The main spring of a prosthetic foot runs from a clamp behind the ankle to the toe, and stores energy as the wearer rolls forward.

Datum: where the leg's axis meets the spring's top. From there the ankle's seat falls 18 degrees forward. Measured along the seat, the clamp has two M6 screws at -33, 14 mm apart, and a 4 mm locating dowel at -41. It ends at -19, ahead of which the spring is free to bend upward. A rubber pad bears on the top from about 3 to 18 mm. The metal block beneath will be shaped to suit your underside.

With the leg upright, the ball's lowest point is 108 mm ahead of the datum and 48 mm below it. The shell leaves 155 mm ahead of the datum, 46 mm of width at the ankle and 68 at the ball.

At the ball it takes 1,530 N for two million steps and 3,760 N once, and should give at least 15 mm at 1,530 N. Same part for left and right, 1,000 a year, in the wet.

Large bending at low mass calls for continuous carbon: prepreg laid up by hand and cured in matched dies, taken at 1,400 MPa.

The plate is 6 mm thick at the clamp. At the pad's front edge that would give 3,760 × 92/246 = 1,410 MPa, so strips of extra tape swell the underside into a belly and make it 6.8 mm thick there: 1,200 MPa. The belly's sole is 29 mm wide with 30 degree flanks, and runs out 35 mm along the seat. From there the plate thins from above, to 5.2 mm at 45, 4.4 at 60 and 3.3 at 80, which keeps the stress nearly even. It is highest at 80, 3,760 × 35.7/102.4 = 1,310 MPa, and 530 in walking.

Towards the toe it thins to 2.3 mm, for give, and it widens from 41 mm at the ankle to 60 under the ball. An upward sweep of 70 mm radius on the underside lets the foot roll. The outline is symmetric, so one part serves both sides. The only holes, 6.4 mm for the screws and 4.1 for the dowel, are in the clamp, away from the hard bending.

The 15 mm of give sets this taper. With a belly 8 mm thick in all, run out at 45 mm, and a plate still 5.5 mm thick at 60, the ball would rise only 12 mm at 1,530 N, and about 10 with the pad. At the laminate's 100 GPa, the thinner spring lifts it 10.1 mm by bending ahead of the pad's front edge and, if the pad took nothing, 7.3 mm by bending between there and the clamp: 17.4 mm. A polyurethane pad of this size, at about 5,500 N/mm, pushes back with some 3,150 N and takes 1.8 mm of that, which leaves 15.6 mm. One of 8,000 N/mm would leave 15.1, so the pad's designer is asked for none stiffer.

The part in OpenSCAD (millimetres):

```openscad
// Forefoot spring.

$fn = 96;
STEP = 0.5;  // degrees of arc per facet of an outline
eps = 0.01;

WIDTH = 41;  // at the ankle
HALF = WIDTH / 2;
// egg-shaped rear outline, in the seat frame
TAIL_TIP = -46.4;
TAIL_R = 17.5;
TAIL_FLANK_R = 69;
FAR = 200;  // reach of a cut through everything
KEEL_T = 6;
// Runs of an outline: a length for a straight, [radius, turn] for an arc
KEEL_TOP = [19 - TAIL_TIP, [135, -6.5], [261, -10.2], [63, 38.7], 32];  // thins the plate ahead of the pad, for give at a nearly even stress
KEEL_UNDER = [16 - TAIL_TIP, [270, -13.6], [70, 35.6], 32];  // tapers to 2.3 at the toe
// its sole comes out of the underside ahead of the clamp, and goes back in at x = 35
BELLY_START = [-25, -5.5];
BELLY_FALL = 4;
BELLY_SOLE = [18, [100, 4.5], 42];
BELLY_W = 29;  // across its sole
BELLY_FLANK = 30;  // degrees
KEEL_WAIST = 27;  // it widens from here, to 60 at the ball
KEEL_SIDE = [[170, 14.5], [130, -19], [40, -57]];
M6_CLEAR = 6.4;
CLAMP_X = -33;
CLAMP_Y = 7;
DOWEL_SLIP_D = 4.1;
CLAMP_DOWEL_X = -41;
CLAMP_HOLES = [for (y = [-CLAMP_Y, CLAMP_Y]) [CLAMP_X, y]];


function arc_point(at, heading, r, turn) =
    at + r * sign(turn) * [sin(heading + turn) - sin(heading), cos(heading) - cos(heading + turn)];

// A smooth chain of straights and arcs, as points.
function trace(at, heading, runs, i = 0) =
    i == len(runs) ? [at] :
    let (run = runs[i])
    is_list(run)
        ? let (steps = ceil(abs(run[1]) / STEP))
            concat(
                [at],
                [for (k = [1 : 1 : steps - 1]) arc_point(at, heading, run[0], run[1] * k / steps)],
                trace(arc_point(at, heading, run[0], run[1]), heading + run[1], runs, i + 1)
            )
        : concat([at], trace(at + run * [cos(heading), sin(heading)], heading, runs, i + 1));

function reversed(points) = [for (i = [len(points) - 1 : -1 : 0]) points[i]];

// The plan whose left edge is this chain, from tip to tip on the x axis.
module symmetric(side) {
    polygon(concat(side, [for (i = [len(side) - 2 : -1 : 1]) [side[i].x, -side[i].y]]));
}

// Left edge of a rear end: a round tip, a flank, and the straight side up to front.
function egg(tip, tip_r, flank_r, front) =
    let (
        turn = asin((flank_r - HALF) / (flank_r - tip_r)),
        side_from = tip + tip_r + (flank_r - tip_r) * cos(turn)
    )
    [[tip_r, -turn], [flank_r, turn - 90], front - side_from];

// Draws a side view in XZ and gives it a width, centred on y = 0.
module side_view(width) {
    rotate([90, 0, 0])
        linear_extrude(width, center = true)
            children();
}

module keel_plate() {
    side_view(2 * FAR)
        polygon(concat(
            [[TAIL_TIP - eps, -KEEL_T], [TAIL_TIP - eps, 0]],
            trace([TAIL_TIP, 0], 0, KEEL_TOP),
            reversed(trace([TAIL_TIP, -KEEL_T], 0, KEEL_UNDER))
        ));
}

// Side view of the belly's sole, or of a line so far over it.
function belly_sole(over = 0) =
    trace(
        BELLY_START + over * [sin(BELLY_FALL), cos(BELLY_FALL)],
        -BELLY_FALL,
        [BELLY_SOLE[0], [BELLY_SOLE[1][0] - over, BELLY_SOLE[1][1]], BELLY_SOLE[2]]
    );

// The belly, with its flanks run on into the middle of the spring
module keel_belly() {
    rise = KEEL_T / 2;
    flank = rise / tan(BELLY_FLANK);
    hull() {
        side_view(BELLY_W) polygon(belly_sole());
        side_view(BELLY_W + 2 * flank) polygon(belly_sole(rise));
    }
}

module keel_plan() {
    start = [TAIL_TIP, 0];
    side = concat(egg(TAIL_TIP, TAIL_R, TAIL_FLANK_R, KEEL_WAIST), KEEL_SIDE);
    side_points = trace(start, 90, side);
    side_end = side_points[len(side_points) - 1];
    way = KEEL_SIDE[0][1] + KEEL_SIDE[1][1] + KEEL_SIDE[2][1];
    toe = [side_end.y / cos(way), -(90 + way)];
    symmetric(trace(start, 90, concat(side, [toe])));
}

// In the seat frame: origin at the datum, x forward along the seat, z up and square to it.
// Its edge is cut square to the seat all round.
module forefoot_spring() {
    difference() {
        intersection() {
            union() {
                keel_plate();
                keel_belly();
            }
            linear_extrude(2 * FAR, center = true) keel_plan();
        }
        for (at = CLAMP_HOLES)
            translate(at) cylinder(h = 2 * FAR, d = M6_CLEAR, center = true);
        translate([CLAMP_DOWEL_X, 0])
            cylinder(h = 2 * FAR, d = DOWEL_SLIP_D, center = true);
    }
}

forefoot_spring();
```
